This part hangs under a robot's 4 mm deck. It holds the bearing and the worm drive of the arm's turntable. Depths are from the deck's underside; x (across) and y (along the hull) from the turntable's axis.

- Bearing: 78 mm outside, depth 0 to 10.
- Wheel, disc and nut: within 65 mm diameter, down to 45.1. A 25 mm spindle goes on through a 25 × 32 × 4 seal.
- Worm: along y at x 39, depth 31. Bearings 24 mm outside, at y −24 to −18 and 28 to 33; M27 × 1 cap at y −32; gearmotor at y 36, M3 screws on a 27 mm square.
- M8 × 1 sensor opposite the worm, depth 22; its tip is 29 from the axis.
- Deck: M6 screws at (±41, ±34), (±79, −19) and (±79, 33); 5 mm dowels at (±50, 7).
- Stiff side plates begin at x ±90.
- Knocks tilt it with 230 N m. Grease stays in.
- 150 a year.

The thin deck can't take 230 N m by itself, so the case spreads it. Its top is a plate 13.5 mm thick with four arms, each 20 mm wide, that reach to x ±86, close to the side plates. If the case tilts about its edge, the four far screws have levers of at least 62 mm: 230 / 0.062 / 4 is about 930 N each, which M6 carries easily. Their blind threads are 9.6 mm deep.

The case is milled from one block of 6061, since bearing, wheel and worm must stay true to each other. The bearing's seat, a 68 mm pocket and the seal's seat are all cut from above, as are the dowel holes. The pocket ends at a depth of 46 mm.

Below the plate, only a 4 mm wall surrounds the pocket, with a solid block where the worm's bore passes. Cap, motor screws and sensor get their holes in its sides.

CAD program (CadQuery, mm):

```python
"""Turret case. Four arms lead the shoulder's moment out to the side plates, past the thin deck."""

import cadquery as cq

DECK_Z = 174
DECK_T = 4
TIGHT = 0.02  # comes off the hole for a pressed bearing (N7), dowel or key
PIN_SEAT = {d: d - TIGHT for d in (4, 5, 6)}  # m6 dowels, ISO 2338 and ISO 8734
LEAD_IN = 0.5
SLEW = dict(module=1.5, teeth=40, worm_d=18, face=14, pocket=68, half=32, rear=36, screw=3, flange_pitch=13.5, tail="7802")
WORM_BEARINGS = {"7802": dict(bore=15, outside=24, width=5)}
CASE_WALL = 4
CAP_THREAD = 27
CAP_PITCH = 1
CAP_L = 8
CAP_TAPPED = 6.5
TURRET_WHEEL_Z = 139
TURRET_BEARING = (60, 78, 10)
TURRET_ARM_X, TURRET_ARMS_Y, TURRET_ARM_W = 86, (-19, 33), 20
TURRET_SCREWS = [(x, y) for x in (-41, 41) for y in (-34, 34)] + [(side * (TURRET_ARM_X - 7), y) for side in (-1, 1) for y in TURRET_ARMS_Y]
TURRET_DOWELS = [(x, 7) for x in (-50, 50)]
PITCH = {3: 0.5, 4: 0.7, 5: 0.8, 6: 1, 8: 1.25}


def square(half):
    return [(a, b) for a in (-half, half) for b in (-half, half)]


def tapped(part, points, d, depth):
    """Blind tapped holes, drilled two pitches deeper than their thread."""
    return (
        part.pushPoints(points).hole(round(d - PITCH[d], 1), depth + 2 * PITCH[d])
        .pushPoints(points).hole(d, depth)
    )


def centres(drive):
    return (drive["module"] * drive["teeth"] + drive["worm_d"]) / 2


def worm_side(drive):
    """How far a case reaches from the wheel's axis past the worm."""
    return centres(drive) + max(WORM_BEARINGS[drive["tail"]]["outside"] / 2 + 3, drive["flange_pitch"] + 3.5)


def sensor_level(drive):
    """Of the read head's axis, and of the middle of its magnet ring."""
    return -(drive["face"] / 2 + 2)


def worm_tunnel(part, drive):
    """The worm's bore with its cap thread, the motor's screws, and the sensor's hole."""
    a = centres(drive)
    bore = WORM_BEARINGS[drive["tail"]]["outside"]
    motor_face = cq.Workplane("ZX", origin=(a, drive["rear"], 0))
    cap_face = cq.Workplane("XZ", origin=(a, -drive["half"], 0))
    # in the wall opposite the worm
    sensor_face = cq.Workplane("ZY", origin=(-drive["pocket"] / 2 - CASE_WALL, 0, sensor_level(drive)))

    part = (
        part.copyWorkplane(motor_face)
        .pushPoints([(0, 0)]).cskHole(bore, bore + 2 * LEAD_IN, 90, drive["rear"] + drive["half"])
    )
    part = tapped(part, square(drive["flange_pitch"]), drive["screw"], 2 * drive["screw"] + 1.2)
    part = (
        part.copyWorkplane(cap_face)
        .pushPoints([(0, 0)]).hole(CAP_THREAD - CAP_PITCH, CAP_L)
        .pushPoints([(0, 0)]).hole(CAP_THREAD, CAP_TAPPED)
    )
    return part.copyWorkplane(sensor_face).pushPoints([(0, 0)]).hole(8, CASE_WALL + 5)


TURRET_TOP = TURRET_WHEEL_Z - DECK_Z + DECK_T  # the deck's underside in the turret drive's frame, whose Z points down
TURRET_PLATE = TURRET_TOP + 13.5

wall, plate, floor = SLEW["pocket"] / 2 + CASE_WALL, TURRET_PLATE, 21
root, edges = worm_side(SLEW), [y + k * TURRET_ARM_W / 2 for y in TURRET_ARMS_Y for k in (-1, 1)]
side = [(root, -43), (root, edges[0]), (TURRET_ARM_X, edges[0]), (TURRET_ARM_X, edges[1]), (root, edges[1]),
        (root, edges[2]), (TURRET_ARM_X, edges[2]), (TURRET_ARM_X, edges[3])]

# plate with its four arms
arms = (
    cq.Workplane("XY", origin=(0, 0, TURRET_TOP))
    .polyline(side + [(-u, v) for u, v in side[::-1]])
    .close()
    .extrude(plate - TURRET_TOP)
)
arms = arms.edges("|Z").filter(lambda e: abs(e.Center().x) > TURRET_ARM_X - 1).fillet(5)
arms = arms.edges("|Z").filter(lambda e: abs(e.Center().x) < root + 1 and e.Center().y > -42).fillet(9.5)
arms = arms.edges("|Z").filter(lambda e: e.Center().y < -42).fillet(4)

# housing of the wheel and the worm
body = (
    cq.Workplane("XY", origin=(0, 0, plate))
    .circle(wall)
    .extrude(floor - plate)
    .union(
        cq.Workplane("XY", origin=(0, 0, plate))
        .moveTo(root / 2, (SLEW["rear"] - SLEW["half"]) / 2)
        .rect(root, SLEW["rear"] + SLEW["half"])
        .extrude(floor - plate)
    )
)
body = body.edges("|Z").filter(lambda e: 0 < e.Center().x < wall).fillet(6.5)

top = cq.Workplane(cq.Plane(origin=(0, 0, TURRET_TOP), xDir=(-1, 0, 0), normal=(0, 0, -1)))
part = (
    arms.union(body)
    .copyWorkplane(top)
    .pushPoints([(0, 0)]).cskHole(TURRET_BEARING[1], TURRET_BEARING[1] + 2 * LEAD_IN, 90, TURRET_BEARING[2])
    .pushPoints([(0, 0)]).hole(SLEW["pocket"], floor - 6 - TURRET_TOP)
    .pushPoints([(0, 0)]).hole(32, floor - 2 - TURRET_TOP)  # lip seal
    .pushPoints([(0, 0)]).hole(28, floor - TURRET_TOP)
)
part = tapped(part, TURRET_SCREWS, 6, 9.6)
part = part.pushPoints(TURRET_DOWELS).cskHole(PIN_SEAT[5], PIN_SEAT[5] + 2 * 0.3, 90, 7)
part = worm_tunnel(part, SLEW)

result = part
```
